The air cylinder of a robot tool changer is open at the robot end. This part closes it, centres the changer on the robot, stops the piston and carries its spring. Heights are from the robot face, positive into the changer.

- Robot: 40 H7 recess, 6 mm deep. Only the changer's body may bear on the robot's face.
- Body: 55 mm recess, 2.6 mm deep, then a 38.8 mm bore. An O-ring, 42 mm outside, lies round the bore and needs a flat face at 2.6.
- Solid metal for fixing lies between radii 22 and 27 mm, except within 30° of -x, where a well in the body leaves only 3.2 mm, and at -16° from +x, where the lock air's hole crosses.
- The piston must stop at 6.2. Its rear has a 27 mm recess, 3 mm deep.
- Spring: 26 mm outside, 19 mm long when the piston's rear is at 13.2.
- Lock air enters through the bore's wall at 5.6 and must get behind a resting piston.
- Pressure up to 6 bar; 800 covers a year.

One turned piece does all four jobs, so pilot and rim are cut true to each other. It is 7075-T6, anodised clear, with the pilot turned to 39.98 mm to allow for the coat.

The rim is 2.4 mm thick in a 2.6 mm recess, which leaves 0.2 mm to the robot's face. Four countersunk M3 screws on a 47.2 mm circle stay outside the O-ring. Air and spring push with 0.6 × π × 21² + 63 = 894 N, about 224 N a screw.

The pilot is 5 mm long and hollow. Its floor is 2.2 mm thick, which puts the spring's end 2.8 mm below the robot face and gives the 19 mm length. Six bar bends that floor to only 0.75 × 0.6 × 13.5²/2.2² = 17 MPa.

A ring, 37 mm outside and 27 mm inside, rises to 6.2 as the piston's stop. A slot across it, 4 mm wide and 1 mm deep, lets air in under the piston.

CAD program (FreeCAD, mm):

```python
"""Rear cover. z = 0 is the pilot's end."""

import math
import FreeCAD as App
import Part
from FreeCAD import Vector

EDGE = 0.3  # broken edges
LEAD = 0.5  # lead-in of a fit
ROOT = 0.4  # radius in turned corners
CLEAR_COAT = 0.01
PILOT_D, PILOT_H = 39.98, 5  # 40 h7 when anodised
SCREW_HEAD_D = 6.72
SCREW_SINK, SCREW_CLEAR_D = 0.2, 3.4
SCREW_CSK_D = SCREW_HEAD_D + 2 * SCREW_SINK
BORE_D = 38
STEP_Z = 18.2
STROKE = 7
HEAD_T = 4.5
STOP_H = 0.5
PISTON_Z = STEP_Z - STOP_H - HEAD_T  # locked
COVER_SEAT_D, COVER_SEAT_DEPTH, COVER_PLAY, COVER_T = 55, 2.6, 0.02, 2.4
COVER_SCREW_CIRCLE, COVER_SCREW_COUNT, COVER_SCREW_START = 47.2, 4, 45
STOP_RING_D, NOTCH_W, NOTCH_DEPTH = 37, 4, 1  # the notch lets lock air under the piston
COVER_SEAT_Z = PILOT_H + COVER_SEAT_DEPTH  # from the pilot's end
COVER_H = PILOT_H + PISTON_Z - STROKE
SPRING_SEAT_D = 27
SPRING_FLOOR = 2.2


def polar(radius, angle):
    return radius * math.cos(math.radians(angle)), radius * math.sin(math.radians(angle))


def spaced(count, start=0):
    return [start + k * 360 / count for k in range(count)]


COVER_SCREWS = [polar(COVER_SCREW_CIRCLE / 2, a) for a in spaced(COVER_SCREW_COUNT, COVER_SCREW_START)]
COVER_R, FLANGE_Z = (COVER_SEAT_D - COVER_PLAY - CLEAR_COAT) / 2, COVER_SEAT_Z - COVER_T
COVER_INNER_SIDE = [
    (STOP_RING_D / 2 - LEAD, COVER_H), (STOP_RING_D / 2, COVER_H - LEAD), (STOP_RING_D / 2, COVER_SEAT_Z, ROOT),
    (COVER_R - LEAD, COVER_SEAT_Z), (COVER_R, COVER_SEAT_Z - LEAD)]
COVER_PILOT_SIDE = [(PILOT_D / 2 - LEAD, 0), (PILOT_D / 2, LEAD), (PILOT_D / 2, FLANGE_Z), (COVER_R, FLANGE_Z)]
COVER_SPRING_SEAT = [(SPRING_SEAT_D / 2 + EDGE, COVER_H), (SPRING_SEAT_D / 2, COVER_H - EDGE), (SPRING_SEAT_D / 2, SPRING_FLOOR, ROOT), (0, SPRING_FLOOR)]


def outline(corners):
    """A face in the XZ plane through the corners, rounded where a square corner has a radius."""
    points = [Vector(corner[0], 0, corner[1]) for corner in corners]
    bends = []
    for i, (x, z, *radius) in enumerate(corners):
        point = points[i]
        if radius:
            back = (points[i - 1] - point).normalize() * radius[0]
            ahead = (points[(i + 1) % len(points)] - point).normalize() * radius[0]
            bends.append((point + back, point + (back + ahead) * (1 - math.sqrt(0.5)), point + ahead))
        else:
            bends.append((point,))
    edges = []
    for i, bend in enumerate(bends):
        edges.append(Part.LineSegment(bends[i - 1][-1], bend[0]).toShape())
        if len(bend) == 3:
            edges.append(Part.Arc(*bend).toShape())
    return Part.Face(Part.Wire(edges))


profile = outline([(0, 0)] + COVER_PILOT_SIDE + COVER_INNER_SIDE[::-1] + COVER_SPRING_SEAT)
cover = profile.revolve(Vector(0, 0, 0), Vector(0, 0, 1), 360)

cover = cover.cut(Part.makeBox(BORE_D, NOTCH_W, NOTCH_DEPTH, Vector(-BORE_D / 2, -NOTCH_W / 2, COVER_H - NOTCH_DEPTH)))
for x, y in COVER_SCREWS:
    place = Vector(x, y, FLANGE_Z)
    cover = cover.cut(Part.makeCylinder(SCREW_CLEAR_D / 2, COVER_T, place))
    cover = cover.cut(Part.makeCone(SCREW_CSK_D / 2, SCREW_CLEAR_D / 2, (SCREW_CSK_D - SCREW_CLEAR_D) / 2, place))

result = cover.removeSplitter()
Part.show(result)
```
